An inductive sensor, M18 x 1 with a range of 8 mm, tells the control of a tilting furnace that the body is down, and it needs a holder on the flat top of the base's rear beam. Taking the beam's rear face and top as datums, the sensor's axis lies level, square to the beam and 30 mm above it; the steel bar that it watches hangs 5 mm behind the rear face, and the gap to the sensor shall be 4 mm, adjustable. The beam's edge is rounded to 9 mm, the lowered body leaves 70 mm of height above the beam, the place is warm and dusty, and 20 holders are made a year.

What matters here is a gap of 4 mm that can be set and then stays. The bracket is therefore one upright plate, 40 x 50 x 8 mm, with the sensor's own thread cut through it: turning the sensor sets the gap, and its lock nut holds it. At a pitch of 1 mm, 8 mm of plate gives eight turns of thread.

The plate's rear face stands 15 mm in from the beam's rear face, 6 mm past the rounded edge, so its whole foot bears on the flat and can be welded there. The sensor then reaches 16 mm out of the plate to its target.

The hole lies 30 mm above the foot, and the plate ends 20 mm above the hole's centre. That leaves 20 mm under the lowered body. Laser-cut S235 suits a small welded piece; only the thread needs a second operation, and it is masked when the base is painted.

CAD program (FreeCAD, mm):

```python
"""Sensor bracket.

The origin lies on the hole's axis, in the plate's rear face; x points away from the watched bar, z up.
The beam's rear face is at x = -15 and its top at z = -30."""

import FreeCAD as App
import Part
from FreeCAD import Vector

PLATE = 8
STRIKER = Vector(-12, 1135, -158)
STRIKER_W = 40
FOOT_T = 10
LOWER_H = 180
UPPER_H = 260
SEAM_Z = FOOT_T + LOWER_H
BASE_H = SEAM_Z + UPPER_H
REAR_X = 5
SENSOR_D = 18
DOWN_SENSOR = Vector(REAR_X + 15, STRIKER.y + STRIKER_W / 2, BASE_H + 30)

bottom = BASE_H - DOWN_SENSOR.z
bracket = Part.makeBox(PLATE, 40, 20 - bottom, Vector(0, -20, bottom))
hole = Part.makeCylinder(SENSOR_D / 2, PLATE + 2, Vector(-1, 0, 0), Vector(1, 0, 0))

result = bracket.cut(hole)
Part.show(result)
```
